Dirty water leaves a scrubber's squeegee through a hole in the top of its bar, and a hose takes it from there. Please design the connection between the two; 300 a year.

The bar's top is flat and 50 mm wide. Its hole is 32 mm across, in the middle of that width, with an M5 thread 40 mm to each side along the bar. A mounting plate leaves 58 mm free to each side of the hole. The hose has a 38 mm bore, comes from straight above and is pushed on by hand. As the squeegee lifts and swings, it may pull sideways with 50 N. The suction is 15 kPa. Grit, detergent and string come through, so nothing inside may catch them.

String catches on steps, so the bore is a straight 32 mm from end to end, the same as the hole in the bar. A hose of 38 mm then leaves a 3 mm wall for the spigot. It stands 26 mm above the foot, with its last 4 mm tapered so the hose starts easily.

Loads are small. Suction pulls the hose on with about 17 N, and 50 N sideways at the spigot's tip bends it with 0.5 MPa. PA12 bears that and the detergent. At 300 a year it is sintered from powder, which needs no mould.

The foot is 104 × 46 mm: inside the bar's width, and 6 mm short of the mounting plate at each end. It is 14 mm thick, so the screw heads sink into 10 mm recesses, 6 mm deep, with 8 mm of plastic left under them. The top edge is rounded by 3 mm.

CAD program (build123d, mm):

```python
"""Suction port."""

import math
from build123d import *

HOSE_BORE = 38
PORT_BORE = 32
PORT_SCREW_X = 40
CLEAR = {3: 3.4, 4: 4.5, 5: 5.5, 6: 6.6, 8: 9, 10: 11, 12: 13.5}
DOWN = (Align.CENTER, Align.CENTER, Align.MAX)
CUT = Mode.SUBTRACT


def sin(degrees):
    return math.sin(math.radians(degrees))


def tan(degrees):
    return math.tan(math.radians(degrees))


def profile(points):
    """The face inside a polygon; a third number rounds that corner."""
    corners = []
    for before, here, after in zip([points[-1], *points], points, [*points[1:], points[0]]):
        p = Vector(*here[:2])
        a, b = (Vector(*before[:2]) - p).normalized(), (Vector(*after[:2]) - p).normalized()
        if len(here) > 2 and here[2]:
            half = a.get_angle(b) / 2
            corners.append([p + a * (here[2] / tan(half)), p + (a + b).normalized() * (here[2] / sin(half) - here[2]), p + b * (here[2] / tan(half))])
        else:
            corners.append([p])
    edges = []
    for here, after in zip(corners, [*corners[1:], corners[0]]):
        edges += [Edge.make_three_point_arc(*here)] if len(here) > 1 else []
        edges += [Edge.make_line(here[-1], after[0])] if (here[-1] - after[0]).length > 1e-6 else []
    face = Face(Wire(edges))
    return face if face.normal_at().Z > 0 else -face


def holes(d, points):
    with Locations(*points):
        Circle(d / 2, mode=CUT)


def pair(pitch, centre=(0, 0)):
    return [(centre[0] + side * pitch / 2, centre[1]) for side in (-1, 1)]


def turned(points, mode=Mode.ADD):
    """Revolves (radius, z) points about z, into the part being built."""
    add(Solid.revolve(Plane.XZ * profile(points), 360, Axis.Z), mode=mode)


def drill(d, places, depth, above=0):
    """Flat-ended holes down the z axis of each place."""
    with Locations(*(place * Pos(0, 0, above) * Rot(0, 0, 90) for place in places)):
        Cylinder(d / 2, depth + above, align=DOWN, mode=CUT)


with BuildPart() as port:
    with BuildSketch():
        RectangleRounded(104, 46, 12)
        holes(CLEAR[5], pair(2 * PORT_SCREW_X))
    extrude(amount=14)
    fillet(port.faces().sort_by(Axis.Z)[-1].outer_wire().edges(), 3)
    turned([(0, 14), (HOSE_BORE / 2, 14), (HOSE_BORE / 2, 36), (HOSE_BORE / 2 - 1, 40), (0, 40)])  # takes 38 mm hose
    drill(PORT_BORE, [Pos(0, 0, 40)], 40)
    drill(10, [Pos(x, y, 14) for x, y in pair(2 * PORT_SCREW_X)], 6)

result = port.part
```
